- Axle and fastener of one grooved guide roller under a slide's carriage. Heights in mm from the roller's lower face.
- Roller: bore 5, from 0 to 8. Its inner ring is 8.2 mm outside; the outer ring turns and must not be touched.
- Spacer: bore 5.1, from 8 to 13.5. An 8 mm nose, from 8 to 9, meets the inner ring; above it the spacer is 11 outside, with 0.3 chamfers.
- Above it, one of two seats: an M5 thread from 13.5 to 24.5, or a 3 mm floor with a wide hole and then an M5 thread from 16.5 to 24.5. One pin must suit both and stay below 24.5.
- Fitted from below. In use, 8 mm is free under the roller.
- Worst load, at height 4 and 10.5 from the axis, toward the rod: 227 N outward with 31 N downward.
- 3,200 a year.

A standard M5 cap screw won't do: its 8.5 mm head would reach past the 8.2 mm inner ring. So the pin is turned from 303 stainless with an 8 mm head that clamps the inner ring alone.

The shank is 4.97 mm, a close fit in the roller. It stays plain for 11.5 mm, through the roller and into the spacer, so no thread bears on the bore. The remaining 11.5 mm is M5. A length of 23 mm gives 9.5 mm of thread in the first seat and 6.5 mm in the second, and ends 1.5 mm below the top.

The second seat is the worse one, as its thread starts 3 mm higher. There the loads add up to 227 × 12.5 + 31 × 10.5 = 3,163 N mm. On the thread root's 6.4 mm³ that is 494 MPa, about twice the yield of 303, so the pin can't stand alone. The spacer must take the bending: it tips about its chamfered edge at (227 × 9.5 + 31 × 15.7) / 5.2 = 508 N, and the pin is tightened well beyond that.

The head is 5 mm high, with a broached 4 mm hexagon 2.5 mm deep for a key from below.

The model, in FreeCAD:

```python
"""Roller pin. A plain shank for the roller's bore, an M5 end and a socket head that bears on the inner ring only."""

import math
import FreeCAD as App
import Part
from FreeCAD import Vector

LEAD_IN = 0.3
SHAFT_PLAY = 0.03
ROLLER_BORE = 5
PIN_L = 23
PIN_TIP = 0.6
PIN_HEAD_D, PIN_HEAD_H, PIN_KEY, PIN_KEY_DEEP, PIN_PILOT = 8, 5, 4, 2.5, 3.2


def drill_point(d):
    """Height of a 118 degree drill's point."""
    return d / 2 / math.tan(math.radians(59))


def blind_hole(d, depth, top=0.0, way=-1):
    """Half section (r, z) of a drilled hole, from its mouth to its point."""
    return [(d / 2, top), (d / 2, top + way * depth), (0, top + way * (depth + drill_point(d)))]


shank, head = (ROLLER_BORE - SHAFT_PLAY) / 2, PIN_HEAD_D / 2
profile = [*blind_hole(PIN_KEY + 0.1, PIN_PILOT, -PIN_HEAD_H, 1)[::-1], (head - LEAD_IN, -PIN_HEAD_H), (head, LEAD_IN - PIN_HEAD_H), (head, 0),
           (shank, 0), (shank, PIN_L - PIN_TIP), (shank - PIN_TIP, PIN_L), (0, PIN_L)]
section = Part.Face(Part.makePolygon([Vector(r, 0, z) for r, z in profile + profile[:1]]))
pin = section.revolve(Vector(0, 0, 0), Vector(0, 0, 1), 360)

key_r = (PIN_KEY + 0.05) / 2 / math.cos(math.radians(30))
corners = [Vector(key_r * math.cos(math.radians(60 * i)), key_r * math.sin(math.radians(60 * i)), -PIN_HEAD_H) for i in range(6)]
key = Part.Face(Part.makePolygon(corners + corners[:1])).extrude(Vector(0, 0, PIN_KEY_DEEP))

result = pin.cut(key).removeSplitter()
Part.show(result)
```
